This part closes the back of an LC fibre plug and carries the finger release. All positions are behind the plug's nose face. The front shell, 4.47 mm square, ends at 11.9; its pocket is 3.6 mm square there and 3.51 at 6.8, with side windows from 8.3 to 9.4, 1.9 high. A spring 2.5 mm in outside diameter runs forward from a brass post, 3.0 mm in diameter, which starts at 13.7 and has 2.7 mm grooves, 0.8 wide, at 16.4 and 18.0. A ferrule carrier with a 2.8 mm hexagon must stop when its back reaches 7.1. The latch's end bead, topping out 6.85 above the axis at 13.0, has to be pressed down 1.7 mm or more by one finger. The port allows no stop before 12.1, neighbouring plugs sit at 6.25 pitch, and a crimp sleeve begins at 21.5. Pull is 50 N from post to shell, at −20 to 70 °C. Plastic must be V-0, with a melt below 330 °C; a million are needed yearly.

A 50 N pull comes in on the post and leaves through the shell's windows. I mould the body in flame-retardant PA6 round the post, so plastic fills both grooves: 2.7 mm² of bearing, 19 MPa. Two barbs pass the load on at about 39 MPa, which is high but limited by the thin shell wall. Their crests are rounded at the corners so as not to plough it.

The spigot ends at 7.1 and is itself the carrier's stop. Its pocket is 2.6 at the post and opens forward with 0.5° of draft for the core, leaving walls of 0.37 to 0.46. A 0.15 seam in front of the shoulder gives the barbs room to snap, and the stop lugs at 12.3 stay legal when it shuts.

The block is 5.5 square, which leaves 0.75 between plugs. From its rear edge the trigger's 0.5 leg climbs forward at 45°, long and thin because nylon has to bend there. The nose reaches past the latch bead and keeps it underneath. Four grooves give the finger grip.

The model, in FreeCAD:

```python
"""Rear body."""

import FreeCAD as App
import Part
from FreeCAD import Vector
from math import radians, sqrt, tan

frame, frame_r = 4.47, 0.4
top = frame / 2
nose_r = 0.3
housing_l, core_draft = 11.9, 0.5
window_x = 9.4
pocket_r = 0.5
shoulder_x = housing_l + 0.15  # the seam lets the barbs pass their windows' edges while the walls are spread; pushed shut, it leaves the lugs over 12.1 from the nose
block_x, body_end, block_w, block_r = 14.0, 19.6, 5.5, 0.8
lug_x, lug_w, lug_h = 12.3, 5.3, 1.0
trigger_w, trigger_t, trigger_root_r, rib_r, rib_count = 2.3, 0.5, 0.3, 0.15, 4
trigger_tip, trigger_crown, trigger_heel, trigger_bulge = (12.5, 7.3), (14.2, 7.55), (16.1, 6.25), 0.2
trigger_belly = [(13.1, 6.95), (14.0, 6.4), (14.6, 5.6), (15.3, 5.35), (16.1, 5.5)]  # a cam on the latch's bead
spigot_w, spring_bore, barb_out, barb_l, barb_h, barb_crown, barb_land = 3.54, 2.6, 2.2, 1.0, 1.6, 0.25, 0.3
flange_end = 5.1
lead_in = 0.1
stroke = 2.0
post_x = 13.7
post_end = 26.0
post_d = 3.0
groove_d, groove_w, groove_xs = 2.7, 0.8, (16.4, 18.0, 22.6, 24.2)


def slope(degrees):
    return tan(radians(degrees))


def across(x, w, h, r):
    """A rounded rectangle square to x, w along y and h along z."""
    y, z, k = w / 2, h / 2, r * (1 - sqrt(0.5))
    ring = [
        (y, z - r), (y - k, z - k), (y - r, z),
        (r - y, z), (k - y, z - k), (-y, z - r),
        (-y, r - z), (k - y, k - z), (r - y, -z),
        (y - r, -z), (y - k, k - z), (y, r - z),
    ]
    p = [Vector(x, a, b) for a, b in ring]
    edges = []
    for i in range(0, 12, 3):
        edges.append(Part.Arc(p[i], p[i + 1], p[i + 2]).toShape())
        edges.append(Part.makeLine(p[i + 2], p[(i + 3) % 12]))
    return Part.Wire(edges)


def bar(x, end, w, h, r):
    return Part.Face(across(x, w, h, r)).extrude(Vector(end - x, 0, 0))


def nearest_edge(shape, point):
    return min(shape.Edges, key=lambda e: e.CenterOfMass.distanceToPoint(point))


def turned(*points):
    """A solid of revolution about x, from (x, diameter) round its section."""
    section = [Vector(x, d / 2, 0) for x, d in points]
    face = Part.Face(Part.makePolygon(section + section[:1]))
    return face.revolve(Vector(0, 0, 0), Vector(1, 0, 0), 360)


def spring_pocket():
    mouth = flange_end + stroke
    return turned((mouth, 0), (mouth, spring_bore + 2 * (post_x - mouth) * slope(core_draft)), (post_x, spring_bore), (post_x, 0))


def barbs():
    """A ramp at each side, crowned so that its corners don't plough the housing's walls."""
    side = [(window_x, barb_out), (window_x - barb_land, barb_out), (window_x - barb_l, spigot_w / 2 - lead_in)]
    outline = [Vector(x, y, -barb_h / 2) for x, y in side + [(x, -y) for x, y in reversed(side)]]
    ramps = Part.Face(Part.makePolygon(outline + outline[:1])).extrude(Vector(0, 0, barb_h))
    crown = bar(window_x - barb_l, window_x, 2 * barb_out, barb_h, barb_crown)
    return ramps.common(crown)


def post_outside():
    grooves = [p for x in groove_xs for p in ((x, post_d), (x, groove_d), (x + groove_w, groove_d), (x + groove_w, post_d))]
    return turned((post_x, 0), (post_x, post_d), *grooves, (post_end - lead_in, post_d), (post_end, post_d - 2 * lead_in), (post_end, 0))


body = bar(block_x, body_end, block_w, block_w, block_r)
body = body.makeFillet(nose_r, [e for e in body.Edges if e.BoundBox.XLength < nose_r])
body = body.fuse(bar(shoulder_x, block_x, frame, frame, frame_r))

# Stop lugs
lugs = Part.makeBox(block_x + block_r - lug_x, lug_w, lug_h, Vector(lug_x, -lug_w / 2, -top))
body = body.fuse(lugs).removeSplitter()

# Spigot and barbs; its end is the ferrule's rear stop
spigot_end = flange_end + stroke
inset = (shoulder_x - spigot_end) * slope(core_draft)
spigot = Part.makeLoft(
    [
        across(shoulder_x, spigot_w, spigot_w, pocket_r),
        across(spigot_end, spigot_w - 2 * inset, spigot_w - 2 * inset, pocket_r - inset),
    ],
    True,
    True,
)
body = body.fuse(spigot).removeSplitter()
spigot_root = []
for edge in body.Edges:
    c = edge.CenterOfMass
    if abs(c.x - shoulder_x) < 0.05 and abs(c.y) < 2 and abs(c.z) < 2:
        spigot_root.append(edge)
body = body.makeFillet(lead_in, spigot_root).fuse(barbs()).removeSplitter()


# Trigger, with grooves for the finger
def trigger_side(x, z):
    return Vector(x, -trigger_w / 2, z)


(x, z), roof = trigger_tip, block_w / 2
r = trigger_crown[1] - z
root_x = body_end - trigger_t * sqrt(2)
crown, heel = trigger_side(*trigger_crown), trigger_side(*trigger_heel)
bulge = (heel - crown).cross(Vector(0, 1, 0)).normalize() * trigger_bulge
back = Part.Arc(crown, (crown + heel) * 0.5 + bulge, heel).toShape()
ribs = back.discretize(2 * rib_count + 1)[1::2]
straights = Part.makePolygon(
    [
        heel,
        trigger_side(body_end, roof),
        trigger_side(body_end, roof - nose_r),
        trigger_side(root_x, roof),
        trigger_side(*trigger_belly[-1]),
    ]
)
belly = Part.BSplineCurve()
belly.interpolate([trigger_side(*p) for p in trigger_belly[::-1] + [(x, z - r)]])
tip = Part.Arc(trigger_side(x, z - r), trigger_side(x - r, z), trigger_side(x, z + r))
outline = Part.Wire(
    [Part.makeLine(trigger_side(x, z + r), crown), back] + straights.Edges + [belly.toShape(), tip.toShape()]
)
trigger = Part.Face(outline).extrude(Vector(0, trigger_w, 0))
trigger = trigger.makeFillet(trigger_t, [nearest_edge(trigger, Vector(trigger_belly[-1][0], 0, trigger_belly[-1][1]))])
for p in ribs:
    trigger = trigger.cut(Part.makeCylinder(rib_r, trigger_w, p, Vector(0, 1, 0)))

body = body.fuse(trigger).removeSplitter()
body = body.makeFillet(trigger_root_r, [nearest_edge(body, Vector(root_x, 0, roof))])
body = body.cut(spring_pocket()).cut(post_outside())

result = body.removeSplitter()
Part.show(result)
```
